Background: a chromatograph's oven is lined with thin metal inside a ceramic fibre muffle. A bent sheet already forms the bottom, back and top; the two open ends need closing.

- The bent sheet's end outline is 231 deep and 280 high, open at the front. Its two rear bends have an outside radius of 0.9. Its back is screwed fast, and its front is free to grow with heat.
- The closure is joined permanently to that edge.
- On the left, a 12 mm heated tube passes through, 73 behind the front edge and 237 above the bottom. Nothing passes on the right.
- Fibre supports the whole outer face.
- The air inside reaches 400 °C and must drop from 300 to 50 °C within minutes, so stored heat counts.
- Two per oven, 300 a year.

The fibre carries the sheet, so strength hardly matters and stored heat decides the gauge. At 0.46 mm a side weighs 231 x 280 x 0.46 x 7.9e-6 = 0.24 kg and gives up about 30 kJ between 300 and 50 °C. A 0.9 sheet would hold twice that for no benefit. Stainless 304 stands 400 °C without scaling and welds well.

It is a flat laser-cut blank with no bends. Its outline follows the bent sheet's end exactly, including the 0.9 radius at the two rear corners, so the edges lie flush for welding.

A 16 mm hole clears the heated tube by 2 all round when cold. The sheet grows forward from its fixed back, and at 400 °C the hole has moved by 158 x 17.5e-6 x 380 = 1.05 mm. It also rises by up to 97 x 17.5e-6 x 380 = 0.65, as the back's lowest screws sit at mid-height. Together that is 1.23, which leaves 0.77 when hot. A 14 mm hole has only 1 all round, and would touch the tube. The same blank serves both ends. On the right the hole simply faces solid fibre, which is simpler than keeping two nearly identical parts.

The part in build123d (millimetres):

```python
"""Liner side. x runs through the sheet, y to the rear and z up; the front edge lies at y = 56.9 and the bottom at z = 75."""

from build123d import *

CHASSIS = 1.9
FOIL = 0.46
CUT = Mode.SUBTRACT
WAY = {"+x": Vector(1, 0, 0), "-x": Vector(-1, 0, 0), "+y": Vector(0, 1, 0), "-y": Vector(0, -1, 0), "+z": Vector(0, 0, 1), "-z": Vector(0, 0, -1)}
PLANES = {"x": Plane.YZ, "y": Plane.XZ, "z": Plane.XY}  # sketches read (y, z), (x, z) and (x, y)


def point(axis, level, spot):
    """The point at `level` on an axis and at `spot` on the other two."""
    k = "xyz".index(axis)
    return Vector(*spot[:k], level, *spot[k:])


def frame(origin, z="+z", x=None):
    """A place with its z axis (and x axis) along named directions."""
    return Location(Plane(origin, x_dir=WAY[x or ("+y" if z[1] == "x" else "+x")], z_dir=WAY[z]))


def work_plane(axis, level):
    return Plane(point(axis, level, (0, 0)), x_dir=PLANES[axis].x_dir, z_dir=PLANES[axis].z_dir)


def outline(axis, corners, level):
    """A sketch across an axis; a corner's third number is its radius."""
    with BuildSketch(work_plane(axis, level), mode=Mode.PRIVATE) as sketch:
        with BuildLine():
            Polyline([corner[:2] for corner in corners], close=True)
        make_face()
        for u, v, radius in (corner for corner in corners if len(corner) == 3 and corner[2]):
            fillet(sketch.vertices().sort_by_distance((u, v, 0))[0], radius)
    return sketch.sketch


def prism(axis, corners, span, mode=Mode.ADD):
    extrude(outline(axis, corners, span[0]), amount=span[1] - span[0], dir=WAY["+" + axis], mode=mode)


def rounds(axis, spots, diameter, span, mode=Mode.ADD):
    with Locations(*[frame(point(axis, sum(span) / 2, spot), "+" + axis) for spot in spots]):
        Cylinder(diameter / 2, abs(span[1] - span[0]), mode=mode)


def holes(axis, spots, diameter, span):
    rounds(axis, spots, diameter, span, CUT)


FRAME_Y = 55
OVEN_Z = (75, 355)
OVEN_BACK = 288
TRANSFER = (130, 312)
LINER_FRONT = FRAME_Y + CHASSIS

with BuildPart() as side:
    prism("x", [(LINER_FRONT, OVEN_Z[0]), (OVEN_BACK, OVEN_Z[0], 2 * FOIL), (OVEN_BACK, OVEN_Z[1], 2 * FOIL), (LINER_FRONT, OVEN_Z[1])], (0, FOIL))
    holes("x", [TRANSFER], 16, (0, FOIL))  # 2 round the tube, as the hot liner shifts the hole by 1.2

result = side.part
```
